This part joins an electric motor to a gearbox housing and seals the input shaft. Heights are from the housing's face.

- Housing side: bore 62 H7, in which a bearing's outer ring lies 9.5 mm below the face and must not be touched. Four M6 studs on 88 stand 15 mm out; flange nuts 6 mm high go on them.
- Motor side: IEC 80 B5, mounting plane at 29.5, outside 200, spigot 130 x 3.5 (a ring, open in the middle to clear the shaft's end), four 12 mm holes on 165, at the same angles as the studs.
- A ground shaft, 40 mm across, turns through the middle at 1,400 rpm and ends at 29. Its seal is 40 x 52 x 7, fitted from the motor side. Oil stands against it; an O-ring of 2 mm cord seals the bore.
- The motor weighs 130 N, centred 130 mm beyond its mounting plane.
- 6,000 a year, as light as practical.

The load is small: 130 N at 160 mm is 21 N m. So the disc can be thin, and alignment matters more than strength. I cast it in A356 in a two-part gravity die and turn pilot, recess and seal bore.

The disc is dished with 5 mm walls and stiffened by a rim 12 mm deep and four ribs 17 mm wide. The ribs run out to the motor holes, where the metal is the full 12 mm thick under the bolts. The recess is 4 mm deep, so the 3.5 mm spigot doesn't bottom.

The pilot is 9 mm long and stays 0.5 mm clear of the bearing. It carries the O-ring groove. The seal's bore opens into the recess floor, so the seal goes in last.

Four ears take the studs. They are cast solid, then a 10 mm groove is turned behind them, leaving 7 mm. Ear and nut make 13 mm on a 15 mm stud. With the flange seated, the stud's end leaves only 2 mm of the groove free, too little for a 6 mm nut to pass. So the nuts slide in from the side and are started while the flange is still 6 mm off its seat, where 8 mm is free; then they draw it home.

The model, in CadQuery:

```python
"""Motor flange."""

import cadquery as cq

HALF = 72.5
STOCK, BLEND, DRAFT, SLIDE_DRAFT = 1.4, 1.5, 2, 1  # on machined faces; in cast corners; degrees
BREAK = 0.5
GLAND_W = 2.65
GLAND_H = 1.6
FLANGE_GLAND = -5.5
FLANGE_X, FLANGE_D, FLANGE_T = 102, 200, 12
RECESS_D, RECESS_H, MOTOR_CIRCLE, MOTOR_HOLE = 130, 4, 165, 12
FLANGE_H = FLANGE_X - HALF
PILOT_L, FLANGE_PLAY = 9, 0.03  # pilot f7; it stops short of the bearing and takes no thrust
NECK_R, FLANGE_WALL, RIB_W, EAR_W, EAR_T, NUT_ROOM = 33.5, 5, 17, 20, 7, 10
IN_SEAL_FROM = 14  # the seal's bore runs from here out into the recess
STUD_CIRCLE = 88
STUD_HOLE = 6.6
THRUST_BEARING = (35, 62, 14)
IN_SEAL = (40, 52, 7)


def turned(*profile):
    """A solid of revolution about z from its (radius, z) corners; a third size rounds a corner."""
    points = [corner[:2] for corner in profile]
    section = cq.Sketch().polygon(points + points[:1])
    for r, z, radius in [corner for corner in profile if len(corner) == 3]:
        section = section.reset().vertices(cq.selectors.NearestToPointSelector((r, z, 0))).fillet(radius)
    return cq.Workplane("XZ").placeSketch(section.reset()).revolve(360, (0, 0, 0), (0, 1, 0))


def gland(r, z):
    """Corners of an O-ring groove that starts at z in a pilot of radius r."""
    return (r, z), (r - GLAND_H, z), (r - GLAND_H, z + GLAND_W), (r, z + GLAND_W)


def flange_casting():
    """Along z from the face that seats on the housing."""
    rim, recess, pilot = FLANGE_D / 2 + STOCK, RECESS_D / 2, THRUST_BEARING[1] / 2 + STOCK
    face, floor, back = FLANGE_H + STOCK, FLANGE_H - RECESS_H, FLANGE_H - FLANGE_T
    seal = IN_SEAL[1] / 2 - STOCK
    casting = turned(
        (seal + STOCK + 1, -PILOT_L - STOCK), (pilot - 0.2, -PILOT_L - STOCK), (NECK_R, floor - FLANGE_WALL, 2),
        (recess + 1, floor - FLANGE_WALL, 2), (recess + 6, FLANGE_H - FLANGE_WALL, 2),
        (rim - 6.5, FLANGE_H - FLANGE_WALL, 2), (rim - 6, back), (rim - 0.3, back),
        (rim, face), (recess - STOCK + 0.1, face), (recess - STOCK - 0.1, floor + STOCK, BLEND),
        (seal - 0.1, floor + STOCK), (seal + 0.3, IN_SEAL_FROM), (seal + STOCK + 0.5, IN_SEAL_FROM - 2, BLEND),
    )
    rib = (
        cq.Workplane("XY", origin=(0, 0, back))
        .moveTo((NECK_R + rim) / 2 - 3, 0)
        .rect(rim - NECK_R, RIB_W)
        .extrude(floor - back, taper=-DRAFT)
        .moveTo(MOTOR_CIRCLE / 2, 0)
        .circle(MOTOR_HOLE / 2 + FLANGE_WALL)
        .extrude(floor - back, taper=-DRAFT)
    )
    ear = (
        cq.Workplane("XY", origin=(0, 0, -STOCK))
        .moveTo(NECK_R - 3, -EAR_W / 2)
        .lineTo(STUD_CIRCLE / 2, -EAR_W / 2)
        .threePointArc((STUD_CIRCLE / 2 + EAR_W / 2, 0), (STUD_CIRCLE / 2, EAR_W / 2))
        .lineTo(NECK_R - 3, EAR_W / 2)
        .close()
        .extrude(floor - 2 + STOCK, taper=-SLIDE_DRAFT)
    )
    for angle in (0, 90, 180, 270):
        casting = casting.union(rib.rotate((0, 0, 0), (0, 0, 1), angle))
        casting = casting.union(ear.rotate((0, 0, 0), (0, 0, 1), angle))
    return casting


pilot, seal, floor = (THRUST_BEARING[1] - FLANGE_PLAY) / 2, IN_SEAL[1] / 2, FLANGE_H - RECESS_H
rim, recess, back = FLANGE_D / 2, RECESS_D / 2, FLANGE_H - FLANGE_T

machined = turned(
    (seal, -PILOT_L), (pilot - 0.5, -PILOT_L), (pilot, 0.5 - PILOT_L), *gland(pilot, FLANGE_GLAND), (pilot, 0),
    (rim - 2 * BREAK, 0), (rim - 2 * BREAK, back - BREAK), (rim, back + BREAK), (rim, FLANGE_H - BREAK),
    (rim - BREAK, FLANGE_H), (recess + BREAK, FLANGE_H), (recess, FLANGE_H - BREAK), (recess, floor),
    (seal + 0.5, floor), (seal, floor - 0.5),
)
nut_room = turned(
    (NECK_R + 1, EAR_T), (RECESS_D / 2, EAR_T), (RECESS_D / 2, EAR_T + NUT_ROOM), (NECK_R + 1, EAR_T + NUT_ROOM)
)  # room for the nuts
motor_holes = cq.Workplane("XY").polarArray(MOTOR_CIRCLE / 2, 0, 360, 4).circle(MOTOR_HOLE / 2).extrude(FLANGE_H)
stud_holes = cq.Workplane("XY").polarArray(STUD_CIRCLE / 2, 0, 360, 4).circle(STUD_HOLE / 2).extrude(EAR_T)

result = flange_casting().intersect(machined).cut(nut_room).cut(motor_holes).cut(stud_holes)
```
